In a box rack's stop, a lever swings 53 degrees each time a robot cart docks, and this part is what it swings on. It passes through two steel cheeks, 90 mm apart over their outer faces and 3 mm thick, with 8.3 mm holes; between them the lever runs on plastic bushes bored 8.1 mm. The lever loads the middle with up to 150 N. Nothing stands in the way beyond the cheeks while the cart is away, fitters must be able to take it out with hand tools, and 2,000 are needed a year in a dry hall.

A plain pin with a clip at each end comes out with a screwdriver, and neither end needs a head. It is turned from bright free-cutting steel bar, 7.94 mm in diameter, which is used as drawn: only the ends and grooves are cut. That size runs free in the 8.1 mm bushes even with 8 µm of zinc on it.

Bending is mild. With 150 N in the middle of an 87 mm span the moment is 3.3 N m, on 49 mm³ about 66 MPa.

The pin is 98 mm long, so 4 mm stand out at each side. A groove 0.8 mm wide and 6 mm in diameter, for a DIN 6799 clip, begins 0.4 mm outside each cheek. That leaves room for paint on the cheeks. Chamfers of 0.5 mm lead the pin through the bushes.

The model, in build123d:

```python
"""Lever pin."""

from build123d import *

SIDES = (1, -1)
HOUSING_X = 45
PIN_D = 7.938


def slab(plane, sketch, start, end, mode=Mode.ADD):
    """Extrudes a sketch between two offsets of a plane."""
    extrude(plane.offset(start) * sketch, end - start, dir=plane.z_dir, mode=mode)


def discs(spots, d):
    with BuildSketch() as circles:
        with Locations(*spots):
            Circle(d / 2)
    return circles.sketch


CENTRE = [(0, 0)]
PIN_HALF, GROOVE_AT, GROOVE_W, GROOVE_D = HOUSING_X + 4, HOUSING_X + 0.4, 0.8, 6  # DIN 6799 size 6

with BuildPart() as part:
    Cylinder(PIN_D / 2, 2 * PIN_HALF)
    chamfer(part.edges().filter_by(GeomType.CIRCLE), 0.5)
    for s in SIDES:
        slab(Plane.XY, discs(CENTRE, 2 * PIN_D) - discs(CENTRE, GROOVE_D), s * GROOVE_AT, s * (GROOVE_AT + GROOVE_W), Mode.SUBTRACT)

result = part.part
```
